- Backbone of a pallet gripper on a robot's wrist, where mass is costly.
- Datum: the tool axis and the bar's face toward the robot, in mm.
- On the axis, from the robot's side: a round steel foot, 38 diameter and 8 thick, let in flush. It has four M5 threads on a 28 circle, at 45 degrees to the bar's length, and a 4 mm dowel on the same circle, straight toward the read head, that stands 4 out of the foot.
- One end, 40 from the axis, carries an air cylinder 44 wide, by two M5 screws 32 apart and 8 behind the datum face.
- The other end, 42 from the axis, carries a tag read head with an M8 stud.
- A hose clip sits on the datum face, 31 from the axis on the cylinder's side, held by an M6 screw and nut.
- Peak torque 34 N m about the tool axis; pallet 3 kg.
- 400 a year; oil mist.

The neighbours sit on three sides of one short beam, so a rectangular block does the job: 82 mm long, 44 mm wide like the cylinder, and 16 mm thick. It is milled from 6061-T6, about a third of the weight of steel, and anodised.

The thickness follows from the foot. Its seat is 8 mm deep and leaves an 8 mm floor for the M5 screws to clamp against. The seat also leaves 3 mm of wall at each side. The close fit centres the bar, and the dowel sets its angle.

At 16 mm the cylinder's screws and the read head's stud enter the middle of the end faces. Their threads are 13 mm deep, since aluminium threads need length. The clip's screw head is sunk 8 mm into the far face, so that a short screw reaches the nut.

CAD program (FreeCAD, mm):

```python
"""Gripper bar. x is the tool axis and points away from the robot, with the datum face at x = 166; z runs from the axis toward the air cylinder."""

import math
import FreeCAD as App
import Part
from FreeCAD import Vector

LEAD = 0.5  # lead-in of seats
# ISO 4762 screws, class 12.9, fitted with thread locker, and their holes
METRIC = {5: {"pitch": 0.8, "drill": 4.2, "clear": 5.5}, 6: {"clear": 6.6, "spot": 11}, 8: {"pitch": 1.25, "drill": 6.8}}
BAR_X = 166
BAR_T = 16
BAR_Z = (-42, 40)
BAR_W = 44
STEM_D = 38
STEM_FOOT, FOOT_PCD, FOOT_DOWEL = 8, 28, (4, 8)  # the stem's foot is let into the bar, drawn down by four screws and clocked by a dowel
RAM_SCREW_Y = 16
SIDES = {"+X": Vector(1, 0, 0), "-X": Vector(-1, 0, 0), "+Z": Vector(0, 0, 1), "-Z": Vector(0, 0, -1)}


def polar(r, angle):
    return r * math.cos(math.radians(angle)), r * math.sin(math.radians(angle))


def ring(pcd, n):
    """A bolt circle; an even one straddles its first axis."""
    start = 0 if n % 2 else 180 / n
    return [polar(pcd / 2, start + 360 * k / n) for k in range(n)]


def drilled(side, place, d, depth):
    """A flat-bottomed hole into a face."""
    return Part.makeCylinder(d / 2, depth, place, -SIDES[side])


def piloted(side, place, d, depth, pilot, deep):
    """A tapped or reamed hole, with its deeper pilot hole and drill point."""
    way = -SIDES[side]
    tip = pilot / 2 * math.tan(math.radians(20))
    return [drilled(side, place, d, depth),
            drilled(side, place, pilot, deep),
            Part.makeCone(pilot / 2, 0, tip, place + way * deep, way)]


def tapped(side, place, m, depth):
    thread = METRIC[m]
    return piloted(side, place, m, depth, thread["drill"], depth + 2 * thread["pitch"])


def reamed(side, place, d, depth):
    return piloted(side, place, d, depth, round(d - 0.2, 1), depth + 1)


BAR_MID = BAR_X + BAR_T / 2
STEM_END, FOOT_SCREWS, FOOT_PIN, BAR_CLIP = BAR_X + STEM_FOOT, ring(FOOT_PCD, 4), (0, -FOOT_PCD / 2), (0, 31)
RAM_SCREWS = [(BAR_MID, s * RAM_SCREW_Y) for s in (-1, 1)]

# Stem seat
BAR_CUTS = [drilled("-X", Vector(BAR_X, 0, 0), STEM_D, STEM_FOOT),
            Part.makeCone(STEM_D / 2 + LEAD, STEM_D / 2, LEAD, Vector(BAR_X, 0, 0), SIDES["+X"])]
# Foot screws
BAR_CUTS += [drilled("-X", Vector(STEM_END, y, z), METRIC[5]["clear"], BAR_T - STEM_FOOT + 0.5) for y, z in FOOT_SCREWS]
# Foot dowel
BAR_CUTS += reamed("-X", Vector(STEM_END, *FOOT_PIN), FOOT_DOWEL[0], FOOT_DOWEL[1] / 2 + 0.5)
# Hose clip screw
BAR_CUTS.append(drilled("-X", Vector(BAR_X, *BAR_CLIP), METRIC[6]["clear"], BAR_T + 0.5))
# Counterbore
BAR_CUTS.append(drilled("+X", Vector(BAR_X + BAR_T, *BAR_CLIP), METRIC[6]["spot"], BAR_T / 2))
# Cylinder screws
for x, y in RAM_SCREWS:
    BAR_CUTS += tapped("+Z", Vector(x, y, BAR_Z[1]), 5, 13)
# Read head thread
BAR_CUTS += tapped("-Z", Vector(BAR_MID, 0, BAR_Z[0]), 8, 13)

beam = Part.makeBox(BAR_T, BAR_W, BAR_Z[1] - BAR_Z[0], Vector(BAR_X, -BAR_W / 2, BAR_Z[0]))
for cut in BAR_CUTS:
    beam = beam.cut(cut)

result = beam.removeSplitter()
Part.show(result)
```
